- Carriage body of a linear slide, driven by a ball nut; 1,000 a year.
- Datum: screw axis; positions are (across, up) in mm.
- Rail: walls 35 apart, floor at -8.3, with a channel 14 wide down to -10.3.
- Crossed rollers, 2.5 x 2.4, about 2.6 apart, run at (±17.2, -4) against the rail's 90 degree vees. Each bears 880 N. They return through 5 mm tubes at (±11.2, -4).
- Nut on the axis: body 16 across and 20 long, nose M14 x 1, 7 long.
- Table: seat at +8.5, keyway 10.1 wide and 1.2 deep, four M4 on 20 (along) by 25.
- Each end cap: 2.05 mm pegs, 2 long, at (±13, 0.4); M2.5 screws at (±14, 4.8).
- Load 900 N; moments 134 N m in roll, 46 in pitch, 51 in yaw.
- Length at most 45.

Line contact at full load needs a hard skin, while the thin walls and threads want a tough core. So the block is milled from 16MnCr5, case hardened along the vees, then ground there and on the table and nut seats.

Length comes from roll. At 43 mm, with 2.5 mm at each end eased by 1 degree so that rollers enter unloaded, seven per side bear in each direction: 7 x 880 x cos 45 x 0.0344 = 150 N m against 134. Six would give only 128.

A width of 33.8 mm leaves 0.6 mm to each wall. The nut's 16.02 mm seat would break through the underside at -7.5, so a belly 12 mm wide dips into the rail's channel and leaves 1.5 mm of metal. Above, the 10 mm key does the same while it locates the table. The return bores are 5.1 mm and keep 1.3 mm to the nut seat.

The nut screws against a shoulder, and an M3 set screw from the side locks it.

A grinding wheel cannot leave a sharp corner at the foot of the key. The keyway has only 0.05 mm of play a side, so its edges would ride on the wheel's radius and hold the table off its seat. A relief 1 mm wide and 0.3 mm deep therefore runs in the seat along each side of the key. It leaves 1.6 mm of metal over the nut seat.

The part in build123d (millimetres):

```python
"""Guide block."""

import math
from build123d import *

PITCH = {2.5: 0.45, 3: 0.5, 4: 0.7}
TAP_DRILL = {2.5: 2.05, 3: 2.5, 4: 3.3}
MOUTH = 0.2  # chamfer of tapped holes
LEAD_IN = 0.3  # chamfer of nut seat, return bores and peg holes; widens the raceways' mouths
DRILL_POINT = 118
ROOT_R = 0.5  # inside corners between belly and underside
ROLLER_D = 2.5
CONTACT_ANGLE = 45
RACE_Y, RACE_Z = 17.2, -4
RELIEF_W, RELIEF_DEPTH = 0.5, 2  # run-out for the wheel at the root of each vee, from the rollers' centre
EASE_ANGLE, EASE_L = 1, 2.5  # the block's vees fall away toward their ends, so that each roller enters unloaded
ENTRY_ANGLE = 60  # of the lead-in cone at each end of a raceway
TURN_R = 3
RETURN_Y, RETURN_D = RACE_Y - 2 * TURN_R, 5.1
BLOCK_L, BLOCK_W = 43, 33.8
BLOCK_BOTTOM, BLOCK_TOP = -7.5, 8.5
BELLY_W, BELLY = 12, -9.5
KEY_W, KEY_H = 10, 1  # locates the table
KEY_RELIEF_W, KEY_RELIEF_DEPTH = 1, 0.3  # run-out for the wheel in the table's seat, along each side of the key
TABLE_SCREW_PITCH = (20, 25)
TABLE_THREAD = 7.2
NUT_LOCK_X = -15.5
NUT_LOCK_Z = 1
PEG_Y = 13
PEG_Z = 0.4
PEG_HOLE, PEG_DEPTH = 2, 2.7
CAP_SCREW_Y, CAP_SCREW_Z = 14, 4.8
CAP_THREAD = 5.8
NUT_NOSE_D = 14
NUT_PITCH = 1
NUT_BORE, NUT_SEAT, NUT_THREAD = 16.02, 21, 9  # in the guide block
UP = (0, 0, 1)
FORE = (1, 0, 0)
AFT = (-1, 0, 0)
FAR = (0, 1, 0)
SIDES = (-1, 1)
HIGH = (Align.CENTER, Align.CENTER, Align.MAX)


def grid(pitch, middle=0):
    return [(middle + i * pitch[0] / 2, j * pitch[1] / 2) for i in SIDES for j in SIDES]


def mirrored(half):
    """The whole outline from its +y half."""
    return half + [(-y, z) for y, z in reversed(half)]


def corners(section, *points):
    """The vertices of a symmetric section at these points and their mirror images."""
    return [v for v in section.vertices() if any(math.dist((abs(v.X), v.Y), p) < 1e-3 for p in points)]


def at(x, y, z, facing):
    """The mouth of a hole, or the seat of a screw: its z points out of the work."""
    return Location(Plane((x, y, z), z_dir=facing))


CAP_SCREWS = [(s * CAP_SCREW_Y, CAP_SCREW_Z) for s in SIDES]
PEGS = [(s * PEG_Y, PEG_Z) for s in SIDES]
RETURNS = [(s * RETURN_Y, RACE_Z) for s in SIDES]
RACES = [(s * RACE_Y, RACE_Z) for s in SIDES]
EASED_ENDS = [(end, side) for end in SIDES for side in SIDES]
TABLE_SCREWS = grid(TABLE_SCREW_PITCH)


def point_length(d):
    return d / 2 / math.tan(math.radians(DRILL_POINT / 2))


def under_thread(m):
    """How far the tap drill runs on below a blind thread."""
    return 2 * PITCH[m]


def turned(profile, plane=Plane.XZ, axis=Axis.Z):
    """A solid of revolution from its half section."""
    with BuildPart() as solid:
        with BuildSketch(plane):
            Polygon(*profile, align=None)
        revolve(axis=axis)
    return solid.part


def blind_hole(d, depth, mouth=LEAD_IN):
    return turned([(0, 0), (d / 2 + mouth, 0), (d / 2, -mouth), (d / 2, -depth), (0, -depth - point_length(d))])


def through_hole(d, depth, mouth=MOUTH):
    return turned([(0, 0), (d / 2 + mouth, 0), (d / 2, -mouth), (d / 2, -depth), (0, -depth)])


def tapped_hole(m, depth, mouth=MOUTH):
    core, drilled = TAP_DRILL[m], depth + under_thread(m)
    return turned([(0, 0), (m / 2 + mouth, 0), (m / 2, -mouth), (m / 2, -depth), (core / 2, -depth), (core / 2, -drilled), (0, -drilled - point_length(core))])


def diamond(width, corner=0):
    """A square that stands on its corner, as the crossed rollers fill it."""
    with BuildSketch() as square:
        Rectangle(width, width, rotation=CONTACT_ANGLE)
        if corner:
            fillet(square.vertices(), corner)
    return square.sketch


def raceway():
    """The vees of rail and block round one roller, with their reliefs."""
    with BuildSketch() as groove:
        add(diamond(ROLLER_D))
        Rectangle(2 * RELIEF_DEPTH, RELIEF_W)
    return groove.sketch


def eased_end(end, side):
    """Where one of the block's vees turns inward; its x runs along the eased length."""
    return Location((end * (BLOCK_L / 2 - EASE_L), side * RACE_Y, RACE_Z), (0, 0, -end * side * EASE_ANGLE))


def raceway_entry():
    mouth = ROLLER_D / 2 + LEAD_IN
    return turned([(0, 0), (mouth, 0), (0, -mouth / math.tan(math.radians(ENTRY_ANGLE / 2)))])


half = [(BELLY_W / 2, BELLY), (BELLY_W / 2, BLOCK_BOTTOM), (BLOCK_W / 2, BLOCK_BOTTOM), (BLOCK_W / 2, BLOCK_TOP),
        (KEY_W / 2 + KEY_RELIEF_W, BLOCK_TOP), (KEY_W / 2 + KEY_RELIEF_W, BLOCK_TOP - KEY_RELIEF_DEPTH), (KEY_W / 2, BLOCK_TOP - KEY_RELIEF_DEPTH), (KEY_W / 2, BLOCK_TOP + KEY_H)]
ends = [(-BLOCK_L / 2, AFT), (BLOCK_L / 2, FORE)]
with BuildPart() as block:
    with BuildSketch(Plane.YZ) as section:
        Polygon(*mirrored(half), align=None)
        fillet(corners(section, (BELLY_W / 2, BLOCK_BOTTOM)), ROOT_R)
        Circle((NUT_NOSE_D - NUT_PITCH) / 2, mode=Mode.SUBTRACT)
        with Locations(*RACES):
            add(raceway(), mode=Mode.SUBTRACT)
    extrude(amount=BLOCK_L / 2, both=True)
    for end, side in EASED_ENDS:
        extrude(eased_end(end, side) * (Plane.YZ * diamond(ROLLER_D)), amount=2 * EASE_L, both=True, mode=Mode.SUBTRACT)
    with Locations(*[at(x, y, z, way) for x, way in ends for y, z in RACES]):
        add(raceway_entry(), mode=Mode.SUBTRACT)
    with Locations(*[at(x, y, z, way) for x, way in ends for y, z in RETURNS]):
        add(through_hole(RETURN_D, BLOCK_L / 2, LEAD_IN), mode=Mode.SUBTRACT)
    with Locations(at(-BLOCK_L / 2, 0, 0, AFT)):  # seat and M14 x 1 thread of the ball nut
        add(through_hole(NUT_BORE, NUT_SEAT, LEAD_IN), mode=Mode.SUBTRACT)
        Cylinder(NUT_NOSE_D / 2, NUT_SEAT + NUT_THREAD, align=HIGH, mode=Mode.SUBTRACT)
    with Locations(at(NUT_LOCK_X, BLOCK_W / 2, NUT_LOCK_Z, FAR)):
        add(through_hole(3, BLOCK_W / 2), mode=Mode.SUBTRACT)
    with Locations(*[at(x, y, BLOCK_TOP, UP) for x, y in TABLE_SCREWS]):
        add(tapped_hole(4, TABLE_THREAD), mode=Mode.SUBTRACT)
    with Locations(*[at(x, y, z, way) for x, way in ends for y, z in CAP_SCREWS]):
        add(tapped_hole(2.5, CAP_THREAD), mode=Mode.SUBTRACT)
    with Locations(*[at(x, y, z, way) for x, way in ends for y, z in PEGS]):
        add(blind_hole(PEG_HOLE, PEG_DEPTH), mode=Mode.SUBTRACT)

result = block.part
```
